A sweeper's debris bin is under suction. A soft foam strip seals each of its side rims when the bin slides in, and this piece backs that strip.

- Foam: 20 mm wide, 10 mm thick, 584 mm long, self-adhesive, stuck to the underside. The rim squeezes it to 7 mm.
- Above, a steel web 2 mm thick is welded along it. The web's middle lies 7 mm outboard of the foam's middle line.
- The whole line slopes 5.5° and is straight.
- Damp, dusty air; the foam is replaced when worn.
- Quantity: 200 a year.

The foam needs a straight, clean face that stays put when the rim presses on it. A flat strip of S235 does that and welds directly to the steel web. Bare, it would rust in the damp air and let the foam go, so it is powder coated after welding, before the foam is stuck on.

I make it 24 mm wide, so 2 mm shows on each side of the foam. That margin allows for foam stuck on slightly askew. The length is the foam's own 584 mm, which leaves no unsupported end to peel.

Thickness is 2 mm, the same as the web, so both heat alike under the torch. The widest overhang from the web is only 18 mm, and soft foam loads it lightly. The strip is laser cut with no holes or bends, because the foam brings its own adhesive.

The part in build123d (millimetres):

```python
"""Seal ledge."""

import math
from build123d import *

RIM_SEAL = (20, 10)
SEAL_RAIL_T = 2
CROSS_SEAL_Y = (-420, -402)
RIM_SLOPE = 5.5
HOPPER_MOUTH = 180


def cos(angle):
    return math.cos(math.radians(angle))


def block(x, y, z, mode=Mode.ADD):
    """A box between two values on each axis; one value stands for plus and minus."""
    spans = [sorted(v) if isinstance(v, tuple) else (-v, v) for v in (x, y, z)]
    with Locations(tuple((a + b) / 2 for a, b in spans)):
        Box(*(b - a for a, b in spans), mode=mode)


RIM_Y = -395  # from here the sides slope down, so that the hopper can settle on its rear wheels as it is drawn
SEAL_SPAN = (CROSS_SEAL_Y[1] - RIM_Y, (HOPPER_MOUTH - RIM_Y - 1) / cos(RIM_SLOPE))  # along the rim

with BuildPart() as ledge:
    block(RIM_SEAL[0] / 2 + 2, SEAL_SPAN, (0, SEAL_RAIL_T))

result = ledge.part
```
